An air pump, two valves and their hoses sit on the back of a bench reagent dispenser and need a guard. We build 500 a year. Sizes are in mm: x from the middle, y from the front, z from the bench.

- Mounting wall: outer face y 322, M3 threads at x -89 and 127, z 20 and 44. The serial socket ends at x -95 and the mains inlet begins at x 132.5.
- To be covered: x -77 to 112, z 13 to 66, back to y 367.
- The housing's rear wall hangs down to z 58, where it reaches y 328.6; it leans forward from there up.
- An air port with an 8 mm hexagon leaves to the left at y 341, z 44. It is screwed in after the guard is on.
- The bench ends at y 450.

The pump draws its air from inside, and water must not collect there. If the instrument is pushed back against a wall, a hard push with both hands, taken as 250 N, reaches the guard; friction under the feet can't be counted on to lessen it.

This is a light cover with one real load, a push from behind. I cut it by laser from 1.21 mm steel DC01, fold it from a single blank and powder-coat it.

Bottom, back and top form one wrap, and the two ends fold forward from the back. Each end has a tab 36 mm high for two screws. At their narrowest the ends take 250/(2 x 36 x 1.21) = 2.9 MPa. The tabs meet the wall 1.8 mm to the side of the ends, which adds 125 x 1.8/(36 x 1.21²/6) = 26 MPa of bending, still far below the 140 MPa at which DC01 may yield. The tabs stop at x -94 and 132, just short of the serial socket and the mains inlet.

The back stands at y 372, which leaves about 4 mm behind the hoses. The bottom starts 3 mm from the mounting wall, so air gets in and water runs out. Above z 57 the ends are cut back to y 330, where the top also starts; this clears the housing's rear wall.

A 14 mm hole in the left end leaves 2.4 mm round the corners of the air port's hexagon.

The model, in CadQuery:

```python
"""Rear box."""

import cadquery as cq

THIN = 1.21
DEPTH = 330
SKIRT_Z = 58
CHASSIS_Y = (44, 322)
REAR = CHASSIS_Y[1]
BOX_X, BOX_BACK, BOX_Z, BOX_R = (-80, 118), 372, (8, 78), 13
BOX_SCREWS = [(BOX_X[0] - 9, z) for z in (20, 44)]
AIR_BLOCK = (-54, 44)
GALLERY_Y = 19

t, (x0, x1), (z0, z1) = THIN, BOX_X, BOX_Z

# half of the bottom, back and top, folded from one sheet: inside radius t at the bottom, outside radius BOX_R at the top
sheet = (
    cq.Workplane("YZ", origin=(x0, 0, 0))
    .moveTo(REAR + 3, z0)
    .lineTo(BOX_BACK - 2 * t, z0)
    .tangentArcPoint((BOX_BACK, z0 + 2 * t), relative=False)
    .lineTo(BOX_BACK, z1 - BOX_R)
    .tangentArcPoint((BOX_BACK - BOX_R, z1), relative=False)
    .lineTo(DEPTH, z1)
    .lineTo(DEPTH, z1 - t)
    .lineTo(BOX_BACK - BOX_R, z1 - t)
    .tangentArcPoint((BOX_BACK - t, z1 - BOX_R), relative=False)
    .lineTo(BOX_BACK - t, z0 + 2 * t)
    .tangentArcPoint((BOX_BACK - 2 * t, z0 + t), relative=False)
    .lineTo(REAR + 3, z0 + t)
    .close()
    .extrude((x1 - x0) / 2)
)
notch = (
    cq.Workplane("XY")
    .box(3 * t, t, z1 - BOX_R - 0.5 - (z0 + 3), centered=False)
    .translate((x0, BOX_BACK - t, z0 + 3))
)

# the ends fold forward, with a tab each
fold = (
    cq.Workplane("XY", origin=(0, 0, z0 + 4.5))
    .moveTo(x0 + 3 * t, BOX_BACK)
    .lineTo(x0 + 2 * t, BOX_BACK)
    .tangentArcPoint((x0, BOX_BACK - 2 * t), relative=False)
    .lineTo(x0, BOX_BACK - 10)
    .lineTo(x0 + t, BOX_BACK - 10)
    .lineTo(x0 + t, BOX_BACK - 2 * t)
    .tangentArcPoint((x0 + 2 * t, BOX_BACK - t), relative=False)
    .lineTo(x0 + 3 * t, BOX_BACK - t)
    .close()
    .extrude(z1 - BOX_R - z0 - 6.5)
)
tab = (
    cq.Workplane("XY", origin=(0, 0, 14))
    .moveTo(x0, REAR + 10)
    .lineTo(x0, REAR + 2 * t)
    .tangentArcPoint((x0 - t, REAR + t), relative=False)
    .lineTo(x0 - 14, REAR + t)
    .lineTo(x0 - 14, REAR)
    .lineTo(x0 - t, REAR)
    .tangentArcPoint((x0 + t, REAR + 2 * t), relative=False)
    .lineTo(x0 + t, REAR + 10)
    .close()
    .extrude(36)
)
end_back, end_top, end_r = BOX_BACK - 4, z1 - t - 0.4, BOX_R - 3
end = (
    cq.Workplane("YZ", origin=(x0, 0, 0))
    .moveTo(REAR + 3.5, z0 + t + 0.4)
    .lineTo(end_back, z0 + t + 0.4)
    .lineTo(end_back, end_top - end_r)
    .tangentArcPoint((end_back - end_r, end_top), relative=False)
    .lineTo(DEPTH, end_top)
    .lineTo(DEPTH, SKIRT_Z - 1)
    .lineTo(REAR + 3.5, SKIRT_Z - 1)
    .close()
    .extrude(t)
)
screws = (
    cq.Workplane("XZ", origin=(0, REAR, 0))
    .pushPoints(BOX_SCREWS)
    .circle(3.4 / 2)
    .extrude(-t)
)

half = sheet.cut(notch).union(fold).union(tab).union(end).cut(screws)
box = half.mirror("YZ", ((x0 + x1) / 2, 0, 0), union=True)

# air outlet
outlet = (
    cq.Workplane("YZ", origin=(x0, 0, 0))
    .center(REAR + GALLERY_Y, AIR_BLOCK[1])
    .circle(14 / 2)
    .extrude(t)
)

result = box.cut(outlet)
```
